The rear of a faired pylon needs tying to the steel plate above it. Use y aft from the shaft axis, x from the centre plane, and z down from the plate's underside.

- The plate ends at y = 345. It has M5 threads at x = ±24, y = 292 and 332.
- The side panels' inside faces are 57.8 from centre at y = 280, 52.2 at 310, 34.2 at 390 and 23.3 at 431, closing in a rounded tail at y = 460. They have 4.5 holes at z = 10, at y = 310 and 390.
- An upright tail bar at y = 431 ends at z = 15, with an M5 thread in its top.
- A jack lug, 6 thick, hangs from the plate between y = 278 and 322. The jack's fork below it, 28 wide, reaches up to z = 19.
- An M6 cap screw goes up through the plate at x = 0, y = 333. Its head, 10 across and 6 high, hangs under the plate and is tightened from below once the rib is on.

Wind at 50 m/s puts about 150 N on it sideways. Quantity: one.

Panels, bar and plate meet at three different faces, so one thick rib is simpler than brackets. I mill it from 15 mm 6061 plate. That fills the height between plate and tail bar and stays 4 above the jack's fork.

The outline follows the panels with 0.2 of play from y = 280 to the tail. A 24 wide slot, open at the front and round at y = 345, lets the jack's lug through with 9 on either side. Its round end leaves 7 about the head of the M6 screw, and lets the key up to it.

Four 5.5 holes take screws from below into the plate, with 9 mm of metal between hole and slot. A fifth at y = 431 takes the screw down into the tail bar, which lies behind the plate's edge and so can be reached from above.

Four M4 threads in the flanks, 8 deep, meet the panels' holes. The 150 N is little for these screws; the thickness comes from the neighbours.

CAD program (CadQuery, mm):

```python
"""Head rib. x and y are the brief's; z runs up from the rib's underside, so the plate lies on z = 15. Heights named _Z are the whole pylon's, with the plate's underside at 563."""

import math
import cadquery as cq

COLUMN_W = 120
PLATE_Z = 563
PLATE_REAR = 345
POD_SEAM = 0.3
RIB_PLAY = 0.2
PYLON_NOSE = -204
PYLON_FLAT = 14
PYLON_T = 1.5
PYLON_ARCS = [(38, 57, 3), (150, 22, 3), (700, 11, 3), (1560, 15, 40), (14, 75, None)]
HEAD_RIB_Y, HEAD_RIB_T, HEAD_SCREWS_Y, HEAD_SCREW_Z = 280, 15, (310, 390), 553
HEAD_RIB_Z, HEAD_RIB_BOLTS = PLATE_Z - HEAD_RIB_T, [(x, y) for x in (-24, 24) for y in (292, 332)]
METRIC = {3: (0.5, 3.4, 5.5, 2.5, 5.5), 4: (0.7, 4.5, 7, 3, 7), 5: (0.8, 5.5, 8.5, 4, 8), 6: (1, 6.6, 10, 5, 10), 8: (1.25, 9, 13, 6, 13),
          10: (1.5, 11, 16, 8, 16), 12: (1.75, 13.5, 18, 10, 18), 14: (2, 15.5, 21, 12, 21), 16: (2, 17.5, 24, 14, 24)}


def along(heading):
    return cq.Vector(math.cos(math.radians(heading)), math.sin(math.radians(heading)), 0)


def outward_of(heading):
    return along(heading - 90)


def drilled(plane, d, depth):
    """A drill's cutter, standing 1 proud of the surface."""
    return cq.Workplane(plane).workplane(offset=-depth).circle(d / 2).extrude(depth + 1)


def tapped(plane, d, depth):
    return drilled(plane, d, depth).union(drilled(plane, d - METRIC[d][0], depth + 3 * METRIC[d][0]))


def pylon_line(out=0.0):
    """Corners of a panel's line, so far outside its middle: (point, heading, girth), alternately starting a straight and an arc."""
    point, heading, girth = cq.Vector(POD_SEAM, PYLON_NOSE, 0), 0.0, 0.0
    found, straight = [(point, heading, girth)], PYLON_FLAT - POD_SEAM
    for radius, angle, after in [*PYLON_ARCS, (0, 0, 0)]:
        straight = point.x - POD_SEAM if straight is None else straight
        point, girth = point + along(heading) * straight, girth + straight
        found.append((point, heading, girth))
        if radius:
            point = point + (outward_of(heading + angle) - outward_of(heading)) * radius
            heading, girth, straight = heading + angle, girth + radius * math.radians(angle), after
            found.append((point, heading, girth))
    return [(p + outward_of(h) * out, h, g) for p, h, g in found]


def pylon_point(girth, out=0.0):
    """The point so far round from the nose, and the outward direction there."""
    line = pylon_line()
    k = min(sum(g <= girth for _, _, g in line), len(line) - 1) - 1
    (point, heading, start), (_, end_heading, end) = line[k], line[k + 1]
    turned = heading + (end_heading - heading) * (girth - start) / (end - start)
    outward = outward_of(turned)
    if k % 2:
        point = point + (outward - outward_of(heading)) * PYLON_ARCS[k // 2][0]
    else:
        point = point + along(heading) * (girth - start)
    return point + outward * out, outward


def girth_at(y):
    low, high = 0.0, pylon_line()[-1][2]
    while high - low > 1e-4:
        middle = (low + high) / 2
        low, high = (middle, high) if pylon_point(middle)[0].y < y else (low, middle)
    return low


def pylon_section(out):
    """The right half of the pylon's section, closed along x = 0."""
    line = pylon_line(out)
    section = cq.Workplane("XY").moveTo(0, line[0][0].y)
    for k, (p, _, _) in enumerate(line[1:]):
        if k % 2:
            section = section.tangentArcPoint((p.x, p.y), relative=False)
        else:
            section = section.lineTo(p.x, p.y)
    return section.lineTo(0, line[-1][0].y).close()


TAIL_GIRTH = (pylon_line()[8][2] + pylon_line()[9][2]) / 2
TAIL_BAR_Y = pylon_point(TAIL_GIRTH, -PYLON_T / 2)[0].y
INSIDE_PYLON = -PYLON_T / 2 - RIB_PLAY


def on_pylon(girth, z, out, side=1):
    point, outward = pylon_point(girth, out)
    return cq.Plane(origin=(side * point.x, point.y, z), xDir=(0, 0, 1), normal=(side * outward.x, outward.y, 0))


rib = (
    pylon_section(INSIDE_PYLON)
    .extrude(HEAD_RIB_T)
    .mirror("YZ", union=True)
    .intersect(
        cq.Workplane("XY", origin=(0, HEAD_RIB_Y, 0))
        .box(2 * COLUMN_W, 2 * COLUMN_W, HEAD_RIB_T, centered=(True, False, False))
    )
)

# round the jack's lug and the M6 screw's head
rib = rib.cut(
    cq.Workplane("XY", origin=(0, HEAD_RIB_Y, 0))
    .slot2D(2 * (PLATE_REAR - HEAD_RIB_Y), 24, 90)
    .extrude(HEAD_RIB_T)
)

rib = rib.cut(
    cq.Workplane("XY")
    .pushPoints([*HEAD_RIB_BOLTS, (0, TAIL_BAR_Y)])
    .circle(METRIC[5][1] / 2)
    .extrude(HEAD_RIB_T)
)

for y in HEAD_SCREWS_Y:
    for side in (1, -1):
        rib = rib.cut(tapped(on_pylon(girth_at(y), HEAD_SCREW_Z - HEAD_RIB_Z, INSIDE_PYLON, side), 4, 8))

result = rib
```
